This part hangs a processor under a heat sink until both are bolted down. Datum: centre of the underside of the heat sink's base, z up, in mm.

- **Base:** 78 x 108 x 4.5. Long holes, 9 x 11, at (-34, 47.5) and (34, -47.5). Ends set back 1.5 beyond x = 29.5 at (+, +) and (-, -). Blind hole, 6 across and 3 deep, at (25, 48).
- **Copper plate:** 48 x 68, R3.5, 2 proud.
- **Nut bushes:** 7.7 across when fitted, 0.3 proud, at (34, 47.5), (-34, -47.5), (±34.5, 0).
- **Processor:** 56.5 x 76 x 1.3, underside at z = -6.4, notches 1.8 wide at (±28.25, 26). Lid 47 x 67; the step round it is 51.6 x 71.6, top at -3.9.
- **Socket pins:** bores of 5 at (-34, 47.5) and 6.8 at (34, -47.5).

Each fit goes one way only. A flat blade must be able to free the lid from its grease. Handling loads only; V-0; 100,000 a year.

One moulding in PC-ABS V-0 can do all the locating and clipping. Its frame is 1.5 mm thick, waisted to pass the middle nuts, with a 49 x 69 mm window for the copper.

Two posts enter the long holes with 0.2 mm of play. Four hooks catch the base's top by 0.65 to 0.7 mm. A window under each barb lets a two-plate mould form it without slides. A peg 2.5 mm high enters the blind hole; turned round, it holds the frame off and the hooks can't reach.

Fences guide the package in, and two pointed keys fit its notches. A clip at each end catches 0.7 mm under it. With a stiff root the clip would strain 4.8% (1.5 x 1.2 x 0.7 / 5.1²), so it stands on a bar 1.6 mm wide that twists. The shorter end hooks strain more and need a repeat-fit test.

A rim stays 0.4 mm clear of the lid's step, and 7 mm gaps in its sides admit the blade.

CAD program (FreeCAD, mm):

```python
"""Carrier. Holds the processor under the base until the module is bolted down."""

import FreeCAD as App
import Part
from FreeCAD import Vector
from math import cos, radians, sin, tan

BASE_W = 78
BASE_L = 108
BASE_T = 4.5
MID_X, CORNER_X, CORNER_Y = 34.5, 34, 47.5  # studs and guide pins of the LGA 3647 narrow bolster plate
NUTS = [(CORNER_X, CORNER_Y), (-CORNER_X, -CORNER_Y), (-MID_X, 0), (MID_X, 0)]  # in the order of tightening
GUIDES = [(-CORNER_X, CORNER_Y), (CORNER_X, -CORNER_Y)]
GUIDE_W, GUIDE_L = 9, 11
RECESS_DEPTH = 0.6  # the copper plate is let into the base by so much
PEG_AT = (25, 48)
PLATE_W, PLATE_L, PLATE_T, PLATE_R = 48, 68, 2.6, 3.5
GREASE_T = 0.1
CHIP_W = 56.5
CHIP_L = 76
CHIP_T = 1.3
LID_T = 3
BRIM_T = 1.2
LID_Z = RECESS_DEPTH - PLATE_T - GREASE_T
CHIP_Z = LID_Z - LID_T - CHIP_T
FRAME_T, FRAME_END_Y, FRAME_R, NUT_OPENING = 1.5, 35, 1.5, 8.2
WALL, PLAY, DRAFT = 1, 0.2, 0.6
LEAN = tan(radians(DRAFT))
CATCH_PLAY, RIM_GAP = 0.2, 0.4  # under each barb and over the lid's brim, so that only the lid's top bears
BIG_BORE = 6.8  # for the thick guide pin of the LGA 3647 bolster plate
SMALL_BORE, LEAD_IN = 5, 0.5  # for its thin pin: the module goes on one way round only
COLLAR_H, COLLAR_END, POST_T, POST_ANGLE, POST_H = 2.5, 1, 1.2, 120, 8
BARB_LAND, HOOK_TIP_T = 0.2, 0.8
END_HOOK_X, END_HOOK_T = 32.3, 1.4
END_HOOK = (END_HOOK_T, 3.8, 3, 8, 0.8)  # thickness and width at the root, width at the tip, height, barb
HOLE_HOOK, HOLE_HOOK_GAP = (WALL, 4.6, 2.6, 8.8, 0.85), 5.6
WINDOW_PLAY, WINDOW_R, ROOT_R, SLOT_W, BAR_W, BAR_L = 0.5, 1.3, 0.5, 1.4, 1.6, 14
FENCE_T, FENCE_L, FENCE_Y, KEY_D, DROP, FUNNEL_H = 1.2, 10, 26, 1.4, 8.8, 1.2
PEG_D, PEG_H, MARK_AT, MARK_R = 4, 2.5, (17, 47), 2.5  # the mark is the pin 1 triangle
PRY_W, PRY_Y = 7, 13
KEYS = [(side * CHIP_W / 2, FENCE_Y) for side in (1, -1)]
CLIP, CLIP_Y = (1.2, 8, 7, DROP, 0.9), CHIP_L / 2 + PLAY
END_HOOK_Y = BASE_L / 2 - END_HOOK_T
POST_R = GUIDE_W / 2 - PLAY
ORIGIN, UP = Vector(0, 0, 0), Vector(0, 0, 1)
HOOKS = [
    (App.Placement(Vector(END_HOOK_X, END_HOOK_Y, 0), App.Rotation(UP, 180)), END_HOOK, BASE_T + CATCH_PLAY, 0),
    (App.Placement(Vector(-CORNER_X, CORNER_Y + GUIDE_L / 2 - PLAY, 0), App.Rotation()), HOLE_HOOK, BASE_T + CATCH_PLAY, POST_R),
    (App.Placement(Vector(0, CLIP_Y, 0), App.Rotation(Vector(1, 0, 0), 180)), CLIP, CATCH_PLAY - CHIP_Z, 0),
]


def polygon(points):
    """A closed wire through the points."""
    return Part.makePolygon([*points, points[0]])


def rectangle(width, length, z):
    """A level rectangle centred on the z axis."""
    x, y = width / 2, length / 2
    return polygon([Vector(-x, -y, z), Vector(x, -y, z), Vector(x, y, z), Vector(-x, y, z)])


def block(x, y, width, length, top=0, height=FRAME_T):
    """A box centred on x and y that hangs down from its top."""
    return Part.makeBox(width, length, height, Vector(x - width / 2, y - length / 2, top - height))


def slot(length, width, height):
    """A round-ended block along x, centred on the origin."""
    r = width / 2
    x = length / 2 - r
    outline = [
        Part.LineSegment(Vector(-x, -r, 0), Vector(x, -r, 0)),
        Part.Arc(Vector(x, -r, 0), Vector(x + r, 0, 0), Vector(x, r, 0)),
        Part.LineSegment(Vector(x, r, 0), Vector(-x, r, 0)),
        Part.Arc(Vector(-x, r, 0), Vector(-x - r, 0, 0), Vector(-x, -r, 0)),
    ]
    return Part.Face(Part.Wire([part.toShape() for part in outline])).extrude(Vector(0, 0, height))


def hook_body(side, sizes, bow):
    """A side view, drawn out straight or round the radius bow, and tapered from root to tip."""
    _, root, tip, height, _ = sizes
    profile = Part.Face(polygon([Vector(0, y, z) for y, z in side]))
    if bow:
        axis = Vector(0, -bow, 0)
        body = profile.rotated(axis, UP, -90).revolve(axis, UP, 180)
    else:
        body = profile.translated(Vector(-root, 0, 0)).extrude(Vector(2 * root, 0, 0))
    outline = [(-root / 2, 0), (root / 2, 0), (tip / 2, height), (-tip / 2, height)]
    front = Part.Face(polygon([Vector(x, -3 * WALL, z) for x, z in outline])).extrude(Vector(0, 6 * WALL, 0))
    return body.common(front)


def hook(sizes, catch, bow):
    """A snap hook whose barb points to +y; its stem leans that way by the draft and thins toward the tip."""
    thick, _, _, height, barb = sizes
    back = height * LEAN - WALL
    side = [(-thick, 0), (0, 0), (catch * LEAN, catch), (barb, catch), (barb, catch + BARB_LAND), (back + HOOK_TIP_T, height), (back, height)]
    return hook_body(side, sizes, bow)


def post():
    """Locates the carrier in a long hole of the base: a low collar, and a taller blade at its inner end."""
    collar = slot(GUIDE_L - GUIDE_W + 2 * POST_R, 2 * POST_R, COLLAR_H).rotated(ORIGIN, UP, 90)
    collar = collar.cut(Part.makeCylinder(BIG_BORE / 2, COLLAR_H))
    collar = collar.cut(Part.makeBox(2 * GUIDE_W, GUIDE_L, COLLAR_H, Vector(-GUIDE_W, COLLAR_END, 0)))

    inner = POST_R - POST_T
    s, c = sin(radians(POST_ANGLE / 2)), cos(radians(POST_ANGLE / 2))
    height = POST_H - COLLAR_H
    inset = height * LEAN
    centre = Vector(0, (GUIDE_W - GUIDE_L) / 2, COLLAR_H)
    reach = 3 * POST_R
    sector = Part.Face(polygon([centre, centre + Vector(-reach * s, -reach * c, 0), centre + Vector(reach * s, -reach * c, 0)]))
    blade = (
        Part.makeCone(POST_R, POST_R - inset, height, centre)
        .cut(Part.makeCone(inner, inner + inset, height, centre))
        .common(sector.extrude(Vector(0, -inset / s, height)))
    )
    top = [e for e in blade.Edges if e.BoundBox.ZMin > POST_H - LEAD_IN]
    blade = blade.makeChamfer(LEAD_IN, [min(top, key=lambda e: e.CenterOfMass.y)])
    return collar.fuse(blade)


def key():
    """A pointed pin for a notch of the processor; the fences meet the package first."""
    height = DROP - FUNNEL_H - PLAY - FRAME_T
    pin = Part.makeCone(KEY_D / 2, KEY_D / 2 - height * LEAN, height, Vector(0, 0, -FRAME_T), Vector(0, 0, -1))
    return pin.makeChamfer(KEY_D / 4, [min(pin.Edges, key=lambda e: e.CenterOfMass.z)])


def plate_outline(gap, z):
    """The outline of the plate, widened all round by the gap."""
    x, y = PLATE_W / 2 - PLATE_R, PLATE_L / 2 - PLATE_R
    corners = [(x, y, 0), (-x, y, 90), (-x, -y, 180), (x, -y, 270)]
    arcs = [Part.makeCircle(PLATE_R + gap, Vector(cx, cy, z), UP, start, start + 90) for cx, cy, start in corners]
    edges = []
    for arc, following in zip(arcs, arcs[1:] + arcs[:1]):
        edges += [arc, Part.makeLine(arc.Vertexes[-1].Point, following.Vertexes[0].Point)]
    return Part.Wire(edges)


waist = CHIP_W + 2 * (PLAY + FENCE_T)
carrier = block(0, 0, BASE_W, BASE_L)
for side in (1, -1):  # the waist passes the middle nuts
    carrier = carrier.cut(block(side * (waist + BASE_W) / 2, 0, BASE_W, 2 * FRAME_END_Y))
corners = [
    e
    for e in carrier.Edges
    if e.BoundBox.ZLength > FRAME_T / 2
    and (abs(e.CenterOfMass.y) < CORNER_Y or e.CenterOfMass.x * e.CenterOfMass.y < 0)
]
carrier = carrier.makeFillet(FRAME_R, corners)

barb_window = block(END_HOOK_X, END_HOOK_Y - 1.5 * WALL, END_HOOK[1] + 2 * WINDOW_R, 3 * WALL)  # a window under each barb
barb_window = barb_window.makeFillet(WINDOW_R, [e for e in barb_window.Edges if e.BoundBox.ZLength > FRAME_T / 2])
bar_slot = slot(BAR_L, SLOT_W, -FRAME_T)
openings = [
    barb_window,
    block(-CORNER_X, BASE_L / 2, HOLE_HOOK_GAP, GUIDE_W),
    bar_slot.translated(Vector(0, CLIP_Y - SLOT_W / 2, 0)),  # each clip stands on a bar that twists
    bar_slot.translated(Vector(0, CLIP_Y + BAR_W + SLOT_W / 2, 0)),
]
for turn in (0, 180):
    for opening in openings:
        carrier = carrier.cut(opening.rotated(ORIGIN, UP, turn))

pad = slot(GUIDE_L - GUIDE_W + 2 * POST_R, 2 * POST_R, -FRAME_T).rotated(ORIGIN, UP, 90)
for x, y in GUIDES:
    carrier = carrier.fuse(pad.translated(Vector(x, y, 0)))
for x, y in NUTS[:2]:
    carrier = carrier.cut(Part.makeCylinder(NUT_OPENING / 2, FRAME_T, Vector(x, y, -FRAME_T)))
mark = Part.Face(
    polygon([Vector(*MARK_AT, 0) + Vector(MARK_R * cos(radians(a)), MARK_R * sin(radians(a)), 0) for a in (45, 165, 285)])
).extrude(Vector(0, 0, -FRAME_T))
carrier = carrier.cut(mark)

for (x, y), bore in zip(GUIDES, (SMALL_BORE, BIG_BORE)):
    bottom = Vector(x, y, -FRAME_T)
    carrier = carrier.cut(Part.makeCylinder(bore / 2, FRAME_T, bottom))
    carrier = carrier.cut(Part.makeCone(bore / 2 + LEAD_IN, bore / 2, LEAD_IN, bottom))

peg = Part.makeCylinder(PEG_D / 2, PEG_H, Vector(*PEG_AT, 0))
carrier = carrier.fuse(peg).cut(Part.makeCylinder(PEG_D / 2 - WALL, FRAME_T + PEG_H, Vector(*PEG_AT, -FRAME_T)))

# a rim round the window lies over the lid's brim
rim_gap = WINDOW_PLAY + FENCE_T
rim_x, rim_y = PLATE_W / 2 + rim_gap, PLATE_L / 2 + rim_gap
rim_h = LID_T - LID_Z - BRIM_T - RIM_GAP
rim = Part.makeLoft([plate_outline(rim_gap, 0), plate_outline(rim_gap - rim_h * LEAN, -rim_h)], True, True)
carrier = carrier.fuse(rim).removeSplitter()
root = [
    e
    for e in carrier.Edges
    if abs(e.CenterOfMass.x) < rim_x and abs(e.CenterOfMass.y) < rim_y and abs(e.CenterOfMass.z + FRAME_T) < PLAY
]
carrier = carrier.makeFillet(ROOT_R, root)
window = Part.makeLoft([plate_outline(WINDOW_PLAY + DROP * LEAN, -DROP), plate_outline(WINDOW_PLAY, 0)], True, True)
carrier = carrier.cut(window)

# a gap in each side lets a blade prise the lid off the grease by its brim
carrier = carrier.cut(block(0, PRY_Y, BASE_W, PRY_W, -FRAME_T, DROP))

# fences beside the processor
inset = (DROP - FRAME_T) * LEAN
fence = Part.makeLoft(
    [rectangle(FENCE_T, FENCE_L, -FRAME_T), rectangle(FENCE_T - 2 * inset, FENCE_L - 2 * inset, -DROP)], True, True
)
for x in (-(waist - FENCE_T) / 2, (waist - FENCE_T) / 2):
    for y in (-FENCE_Y, FENCE_Y):
        carrier = carrier.fuse(fence.translated(Vector(x, y, 0)))
# their ends form a funnel
mouth = CHIP_W / 2 + PLAY + LEAD_IN
throat = mouth - FUNNEL_H / tan(radians(65))
outline = [(-mouth, -DROP), (mouth, -DROP), (throat, FUNNEL_H - DROP), (-throat, FUNNEL_H - DROP)]
funnel = Part.Face(polygon([Vector(x, -FRAME_END_Y, z) for x, z in outline])).extrude(Vector(0, 2 * FRAME_END_Y, 0))
carrier = carrier.cut(funnel)

for x, y in KEYS:
    carrier = carrier.fuse(key().translated(Vector(x, y, 0)))
for turn in (0, 180):
    carrier = carrier.fuse(post().translated(Vector(*GUIDES[0], 0)).rotated(ORIGIN, UP, turn))
    for place, sizes, catch, bow in HOOKS:
        snap = hook(sizes, catch, bow)
        snap.Placement = App.Placement(ORIGIN, App.Rotation(UP, turn)) * place
        carrier = carrier.fuse(snap)

result = carrier.removeSplitter()
Part.show(result)
```
